Two guide rods of a pipe welder must each be centred in a 10 mm steel end plate and held there against a pull of 14 kN, in rain and mud. Measured inward from the plate's outer face, the rod ends at 10.5 mm, with a bore 20 H7 that is 8 mm deep and an M12 thread behind it; its screw, on a 37 mm washer, must draw the rod's shoulder tight against a clamp on the plate's inner face. The plate has a 20 H7 hole for one rod and a 20.1 mm wide slot for the other, which must be free to shift 0.5 mm each way until it is tightened; three M8 threads lie 120° apart on a 60 mm circle, and 800 parts are needed a year.

The part has to centre the rod, pass 14 kN from its screw to the plate, and let one rod shift before it is fixed. I turn it from C45 bar, drill it and zinc-plate it against the rain.

The 19.96 mm pilot is 17 mm long. It crosses the plate and enters the rod by 6.5 mm, which leaves 1.5 mm to the floor of the bore. So the M12 screw really draws the rod up and doesn't just squeeze the pilot. A 13 mm hole clears the screw and leaves a pilot wall of 3.5 mm.

The disc is 8 mm thick. It carries the screw's preload, which must exceed the 14 kN to keep the shoulder tight: about 42 kN for a fully tightened M12 of class 8.8. Even if all of that went through the section round the pilot, shear would be about 42,000/(π·20·8) = 84 N/mm², and C45 yields in shear at about 175. Its 76 mm diameter reaches the outer edge of 16 mm washers on the 60 mm circle. The three 9 mm holes give the M8 screws 0.5 mm of play each way, as much as the slot allows.

CAD program (CadQuery, mm):

```python
"""Rod flange."""

from math import cos, radians, sin
import cadquery as cq

CHAMFER = 1
SLIP = 0.04
CLEAR = {6: 6.6, 8: 9, 10: 11, 12: 13}
PLATE_T = 10
PILOT_D = 20
PILOT_L = 7
FLANGE_D, FLANGE_T, FLANGE_CIRCLE = 76, 8, 60
FLANGE_PILOT_L = PLATE_T + PILOT_L
FLANGE_HOLES = [(FLANGE_CIRCLE / 2 * cos(radians(angle)), FLANGE_CIRCLE / 2 * sin(radians(angle))) for angle in range(90, 360, 120)]


def piloted_disc(d, thick, seat, reach):
    """Lies outside an end plate, above z = 0; its pilot passes the plate and centres the rod."""
    pilot, tip = seat - SLIP, -reach
    spigot = cq.Workplane("XY").circle(pilot / 2).extrude(tip).faces("<Z").edges().chamfer(CHAMFER)
    return (
        cq.Workplane("XY")
        .circle(d / 2)
        .extrude(thick)
        .faces(">Z")
        .edges()
        .chamfer(CHAMFER)
        .union(spigot)
        .faces(">Z")
        .workplane()
        .hole(CLEAR[12])
    )


flange = (
    piloted_disc(FLANGE_D, FLANGE_T, PILOT_D, FLANGE_PILOT_L)
    .faces(">Z")
    .workplane(origin=(0, 0, 0))
    .pushPoints(FLANGE_HOLES)
    .hole(CLEAR[8])
)

result = flange
```
